A small joint in a robot hand is closed by a cord and must open again by itself. The spring sits round its 2 mm axle and is wound further as the joint closes through 90°. It must give at least 6.5 N mm with the joint open and no more than 14 N mm closed, over many cycles.

The pocket is 4.25 mm across and 5.5 mm long, and its centre, the datum, lies about 0.2 mm off the axle's; a coupling rod passes just outside it. With the joint open, the spring bears on two ledges 1.9 mm below the datum, one on each link. They point in opposite directions and reach at least 13.8 mm from the datum. Five go into each hand, which makes 500 a year.

The pocket is only 4.25 mm across, so wire size and number of turns decide the spring. It is coiled from 0.45 mm spring steel wire, and is 3.4 mm in mean diameter once wound into the open joint. That leaves 0.2 mm all round, and 0.95 mm of play in diameter over the axle with the joint open.

Ten coils fit: at 0.46 mm pitch they take 5.05 mm of the 5.5 mm slot. With the legs' share there are about 10.8 working turns. The rate is 206,000 × 0.45⁴ / (64 × 3.4 × 10.8) = 3.6 N mm per radian.

Wound 115° with the joint open, the spring gives 7.2 N mm. At 205°, closed, it gives 12.9 N mm. The bending stress then is 1.11 × 32 × 12.9 / (π × 0.45³) = 1600 MPa, which is high for many cycles, so its life has to be tested. Fewer turns would raise it.

The legs are straight and 13 mm long. Once wound by 115° they point opposite ways and lie along the two ledges. The program draws the spring in this state. It has to be made unwound, with 9.7 turns, 3.5 mm in mean diameter, and its legs 65° apart; made as drawn, it would give no torque with the joint open.

The part in CadQuery (millimetres):

```python
"""Light torsion spring, drawn wound by 115 degrees as in the open joint, not as made. Its axis is y; the origin is the pocket's centre."""

import math
import cadquery as cq

# 7 to 13 N mm; small enough for straight rods to pass; 5.1 long when wound
wire, r, coils, pitch, leg = 0.45, 1.7, 10, 0.46, 13

steps, y = 12 * coils, coils * pitch / 2
angles = [k * math.pi / 6 for k in range(steps + 1)]
turns = [cq.Vector(-r * math.sin(a), y - 2 * y * a / angles[-1], -r * math.cos(a)) for a in angles]
path = cq.Wire.assembleEdges([
    cq.Edge.makeLine(cq.Vector(leg, y, -r), turns[0]),
    cq.Edge.makeSpline(turns, tangents=[cq.Vector(-r, 0, 0)] * 2, parameters=angles, scale=False),
    cq.Edge.makeLine(turns[-1], cq.Vector(-leg, -y, -r)),
])

result = (
    cq.Workplane("ZY", origin=(leg, y, -r))
    .circle(wire / 2)
    .sweep(path, isFrenet=True, transition="transformed")
)
```
